Behind a suction pool cleaner, the 6 mm gap between its rim and the floor must be narrowed to 2 or 3 mm, so that water still enters but slight suction builds up under the head. Taken from the cover's outer edge in the rim's plane, the cover's wall is 2.5 mm thick and ends there, leaning inward by 7° as it rises, and the edge of the 2.5 mm base plate lies 5.2 mm in from that outer edge, with its underside in the same plane; in plan the rim follows a 250 mm radius to 103 mm either side of the middle and then 95 mm radii at both ends, out to 140 mm either side. The piece goes on before the cover, may brush over lips and grit in chlorinated water, and is needed 30,000 times a year.

Something that hangs near the floor and meets lips has to give way, so this is rubber, and EPDM for the chlorine.

The working part is a bead 6.3 mm wide and 3.5 mm high under the rim. It leaves 2.5 mm to the floor, and its lower edges are rounded to ride over grit. Above it a channel grips the base plate, with lips that reach 3 mm over both faces. The channel's outside stands 0.2 mm from the cover's inner wall at its foot and 1.2 mm at its top, both less than the lips' 3 mm, so the cover shuts it in and it cannot roll off the edge. No screws or glue are needed.

The strip is about 308 mm long and is moulded to its final curve; a straight strip would pull away from the tighter ends. The channel stops 22 mm short of each end, while the bead runs on. It is compression moulded on edge and parted along the curve, and the core forms the channel.

The model, in build123d:

```python
"""Back strip. z = 0 is the rim's plane, with z up; the cover's outer edge crosses the middle, x = 0, at y = 114."""

from math import sqrt
from build123d import *

WALL = 2.5
NOSE_Y = -136
HALF_WIDTH = 159
BACK_Y, BACK_R, HIP_R = 114, 250, 95
BASE_INSET = 5.2
BEAD_H = 3.5
BEAD_OUT = 0.8
BEAD_IN = 5.5
CHANNEL_SHORT = 22
CHANNEL_LIP = 3
CHANNEL_T = 1.5
BACK_STRIP_X = 140


def plan(inset):
    """A closed outline, moved in by inset; its back is the rim's outer edge, and the strip uses only that."""
    x, nose = HALF_WIDTH - inset, NOSE_Y + inset
    y = BACK_Y - BACK_R + sqrt((BACK_R - inset) ** 2 - x * x)
    with BuildSketch() as outline:
        with BuildLine():
            ThreePointArc((x, y), (0, BACK_Y - inset), (-x, y))
            Polyline((-x, y), (-x, nose), (x, nose), (x, y))
        make_face()
        fillet(outline.vertices().group_by(Axis.Y)[-1], HIP_R - inset)
        fillet(outline.vertices().group_by(Axis.Y)[0], 50 - inset)
    return outline.sketch


def back_strip_path():
    rim = plan(0).wire().edges()
    behind = Box(2 * BACK_STRIP_X, BACK_Y + 1, 2, align=(Align.CENTER, Align.MIN, Align.CENTER), mode=Mode.PRIVATE)
    arcs = [part for edge in rim if edge.center().Y > 0 for part in (edge & behind).edges()]
    path = Wire(arcs)
    return path if (path @ 0).X > 0 else Wire([Edge.make_three_point_arc(e @ 1, e @ 0.5, e @ 0) for e in path.order_edges()[::-1]])


path = back_strip_path()

short = CHANNEL_SHORT / path.length
across = lambda line: Plane(line @ 0, x_dir=(line % 0).rotate(Axis.Z, -90), z_dir=-(line % 0))
middle = path.trim(short, 1 - short)
with BuildPart() as strip:
    with BuildSketch(across(path)) as bead:
        with Locations((BEAD_OUT, 0)):
            Rectangle(BEAD_OUT + BEAD_IN, BEAD_H, align=Align.MAX)
        fillet(bead.vertices().group_by(Axis.Y)[0], 1.6)
        chamfer(bead.vertices().group_by(Axis.X)[-1].sort_by(Axis.Y)[-1], 0.5)
    sweep(path=path)
    with BuildSketch(across(middle)):
        inner, top = -BASE_INSET - CHANNEL_LIP, WALL + CHANNEL_T
        Polygon((-WALL - 0.2, -CHANNEL_T), (-WALL - 0.2, 0), (-WALL - 1.7, top), (inner, top), (inner, WALL + 0.5), (inner + 1, WALL), (-BASE_INSET, WALL), (-BASE_INSET, 0), (inner, 0), (inner, -CHANNEL_T), align=None)
    sweep(path=middle)

result = strip.part
```
